- Lower half of the insulating box round a heating coil in vacuum, at up to 1,400 °C.
- Heights are from the lead axis; diameters are about the vertical axis.
- Lid: 30.9 to 33 mm ring at 0; inside it a spigot, 1 mm deep, with a 29 mm bore.
- Two lead insulators: 3.6 mm necks on the lead axis, 14.2 to 16.6 mm out, between 4.5 mm shoulders.
- Coil, 2 mm wire: lowest turn 19.5 mm outside, underside at −17.3. A vertical leg, 11.75 mm out under one lead, joins it on a tangent, anticlockwise from above. Stop the coil shifting before its 1 mm gap to the crucible closes.
- Wall foil: 33.6 mm inside, lower edge at −18.4; centre it.
- Floor foil: 34.2 mm disc at −19.9 with a 2 mm central vent, pressed up at 31 mm diameter. Keep its middle off the ceramic.
- Can: 34.6 mm bore. It grows 0.16 mm over 26 mm; don't outgrow it.
- 1,000 a year.

Boron nitride insulates at 1,400 °C and grows less than the can, which alumina would not. It also turns dry from bar, so socket and coil well are cut in one chucking; the seats and slot are milled.

The cup has a 29 mm bore and a 2 mm wall, which leaves 1.75 mm to the coil's leg. A 20 mm well, 4 mm deep, surrounds the lowest turn with 0.25 mm of clearance, and a 2.5 mm slot does the same for the leg's foot. They stop the coil before its 1 mm gap closes.

Half-round seats, 3.7 mm wide and open at the top, let the cup rise round insulators already on their leads. The 31 mm socket is 1.1 mm deep, so the lid lands on its ring and not on its spigot.

Outside, a 33.5 mm land centres the wall foil above a 34.2 mm rim. A relief underneath, 30 mm across and 0.5 mm deep, keeps the floor foil off the ceramic while its pressed edge stays supported. A 2 mm hole vents the cup.

CAD program (OpenSCAD, mm):

```openscad
// Liner. Boron nitride cup; it grows less than the can, so heat doesn't open the tabs that close the can.
// The well in its floor takes the coil's lowest turn, and the slot the foot of the side leg:
// they stop the can rolling or sliding on the leads while the crucible is still clear of the coil.
// z = 0 is the liner's underside, and the lead axis is at z = LINER_H, 19.9 mm up.
// Only LEAD_Z and LINER_Z count from the underside of the can.

$fn = 192;
eps = 0.01;

SHIELD_T = 0.2;
FOLD_R = 0.3;  // inside radius of the can's tabs, folded in under the floor foil
WIRE_D = 2;
LEAD_Z = 20.5;
COIL_BORE = 15.5;
LEG_GAP = 1;
NECK_D = 3.6;
RIM_D = 34.2;
RIM_T = 1.5;
RIM_EDGE = 0.2;
LEDGE_D = 34;
ENTRY_H = 0.5;
LAND_D = 33.5;  // centres the wall foil
LAND_H = 1;
LINER_D = 33;
LINER_BORE = 29;
SPIGOT_D = 30.9;
SPIGOT_H = 1;
FIT_PLAY = 0.1;
FLOOR_T = 1.5;
RELIEF_D = 30;
RELIEF_H = 0.5;
VENT_D = 2;
WELL_H = 4;  // seat of the coil's foot
FOOT_PLAY = 0.5;
FOIL_T = 0.1;
FOLD_H = FOLD_R + SHIELD_T;
LINER_Z = FOLD_H + FOIL_T;
LINER_H = LEAD_Z - LINER_Z;
RIM_STEPS = [[RIM_D, RIM_T - ENTRY_H], [LEDGE_D, RIM_T], [LAND_D, RIM_T], [LAND_D, RIM_T + LAND_H],
             [LINER_D, RIM_T + LAND_H + ENTRY_H]];
SEAT_D = NECK_D + FIT_PLAY;
SOCKET_D = SPIGOT_D + FIT_PLAY;
SOCKET_H = SPIGOT_H + FIT_PLAY;
WELL_D = COIL_BORE + 2 * WIRE_D + FOOT_PLAY;
WELL_Z = RELIEF_H + FLOOR_T;
FOOT_SLOT_W = WIRE_D + FOOT_PLAY;
COIL_R = (COIL_BORE + WIRE_D) / 2;
LEG_X = COIL_R + WIRE_D + LEG_GAP;
RUN_OUT = acos(COIL_R / LEG_X);  // each end leaves the helix on a tangent, this far round from its lead

function polar(radius, angle) = radius * [cos(angle), sin(angle)];

// Slot of width w whose end arcs are centred on a and b.
module slot(a, b, w) {
    hull()
        for (p = [a, b])
            translate(p) circle(d = w);
}

// Outside of the liner, from its underside at z = 0: rim and land, each with a lead-in, and wall.
module rimmed_blank(height) {
    rotate_extrude()
        polygon(concat(
            [[0, 0], [RIM_D / 2 - RIM_EDGE, 0], [RIM_D / 2, RIM_EDGE]],
            [for (s = RIM_STEPS) [s[0] / 2, s[1]]],
            [[LINER_D / 2, height - RIM_EDGE], [LINER_D / 2 - RIM_EDGE, height], [0, height]]
        ));
}

// The groove across the open end that takes the necks of both lead insulators.
module half_seats(height) {
    rotate([90, 0, 90])
        linear_extrude(height = 2 * LINER_D, center = true)
            slot([0, height + SPIGOT_H], [0, height], SEAT_D);
}

// Well, bore and socket, with the edges of well and socket chamfered.
module cavity() {
    well_top = WELL_Z + WELL_H;
    rotate_extrude()
        polygon([
            [0, WELL_Z],
            [WELL_D / 2, WELL_Z],
            [WELL_D / 2, well_top - RIM_EDGE],
            [WELL_D / 2 + RIM_EDGE, well_top],
            [LINER_BORE / 2, well_top],
            [LINER_BORE / 2, LINER_H - SOCKET_H],
            [SOCKET_D / 2, LINER_H - SOCKET_H],
            [SOCKET_D / 2, LINER_H - RIM_EDGE],
            [SOCKET_D / 2 + RIM_EDGE + eps, LINER_H + eps],
            [0, LINER_H + eps]
        ]);
}

module foot_slot() {
    leg = polar(LEG_X, 180);
    helix = polar(COIL_R, 180 + RUN_OUT);
    translate([0, 0, WELL_Z])
        linear_extrude(height = WELL_H + eps) {
            slot(helix, leg, FOOT_SLOT_W);
            slot([0, 0], leg, FOOT_SLOT_W);  // leaves no feather edge between slot and well
        }
}

module liner() {
    difference() {
        rimmed_blank(LINER_H);
        cavity();
        translate([0, 0, -eps]) {
            cylinder(d = VENT_D, h = WELL_Z + 2 * eps);
            cylinder(d = RELIEF_D, h = RELIEF_H + eps);
        }
        foot_slot();
        half_seats(LINER_H);
    }
}

liner();
```
